We need a door for a wall-mounted control cabinet whose mouth measures 510 × 610 mm outside. It has to keep weld dust out and open without lifting off.

Heights are from the middle of the mouth. When shut, a foam gasket leaves 2.2 mm between door and body. The gasket sits on a flat frame, 2 mm thick, that will be welded inside the door level with its edge. On one side runs a continuous hinge whose pin lies midway in that gap; its tapping screws enter the door's side 14 mm from the pin, at ±80 and ±240. On the other side two clamps, at −228 and 212, each take one tapping screw 12.5 mm from the door's edge. The door hangs from the hinge alone when open. The cell is repainted rarely and touched daily. 60 a year.

Both hinge and clamps screw into the door's sides, so it needs turned edges, and those also stiffen the panel against the gasket's push. I fold a 2 mm DC01 blank into a tray of 510 × 610, the same outline as the body, so the sides line up for hinge and clamps.

The rim is 25 mm deep. That puts the hinge screws about midway on it, clear of the bend, and leaves room inside for the gasket's frame. Six 3.8 mm pilot holes take the tapping screws, four on the hinge side and two on the clamp side. They are laser-cut in the flat, so they need no drilling jig.

At the corners the rims reach on until they nearly touch. Folding alone doesn't keep dust out: it leaves each corner a slit of 0.4 mm, and at its foot, between the bends, a hole up to 4 mm wide, and both lead into the door behind the gasket. So all four corners are welded shut over their whole height, hole included, and ground to the bends' outside radius of 4 mm before the door is painted. The outer edges are broken by 0.3 mm, because hands meet them every day and paint thins on a sharp edge. The door weighs about 6 kg with its frame, which four screws carry easily.

The part in FreeCAD (millimetres):

```python
"""Cabinet door, with its outer face on z = 0 and its rims up; the hinge side is at -x.

The origin is in the middle, and +y points down on the hung door: a height of 212 is y = -212 here.
"""

import FreeCAD as App
import Part
from FreeCAD import Vector

SHEET = 2
EDGE_BREAK = 0.3  # ground off the cut edges that a hand meets
CABINET_W = 510
CABINET_H = 610
CABINET_LID = 25
TAPPING_PILOT = 3.8

LATCH_YS = (-228, 212)
GASKET_T = 2.2
HINGE_SCREWS = (-240, -80, 80, 240)
HINGE_SCREW_OUT = 14


def rounded_block(inset):
    """A block so far inside the door's skin, and as round as the bends at its foot and upright corners."""
    w, h = CABINET_W - 2 * inset, CABINET_H - 2 * inset
    block = Part.makeBox(w, h, CABINET_LID, Vector(-w / 2, -h / 2, inset))
    top = inset + CABINET_LID
    edges = [e for e in block.Edges if e.CenterOfMass.z < top - 0.1]
    return block.makeFillet(2 * SHEET - inset, edges)


def make_cabinet_door():
    """Its four corners are welded shut from the edge to the foot, and ground smooth."""
    skin = rounded_block(0)
    rim = [e for e in skin.Edges if e.CenterOfMass.z > CABINET_LID - 0.01]
    door = skin.makeChamfer(EDGE_BREAK, rim).cut(rounded_block(SHEET))

    holes = []
    for y in LATCH_YS:
        at = Vector(CABINET_W / 2 - 2 * SHEET, -y, CABINET_LID / 2)
        holes.append(Part.makeCylinder(TAPPING_PILOT / 2, 3 * SHEET, at, Vector(1, 0, 0)))
    for y in HINGE_SCREWS:
        at = Vector(-CABINET_W / 2 - SHEET, -y, CABINET_LID + GASKET_T / 2 - HINGE_SCREW_OUT)
        holes.append(Part.makeCylinder(TAPPING_PILOT / 2, 3 * SHEET, at, Vector(1, 0, 0)))
    return door.cut(holes)


result = make_cabinet_door()
Part.show(result)
```
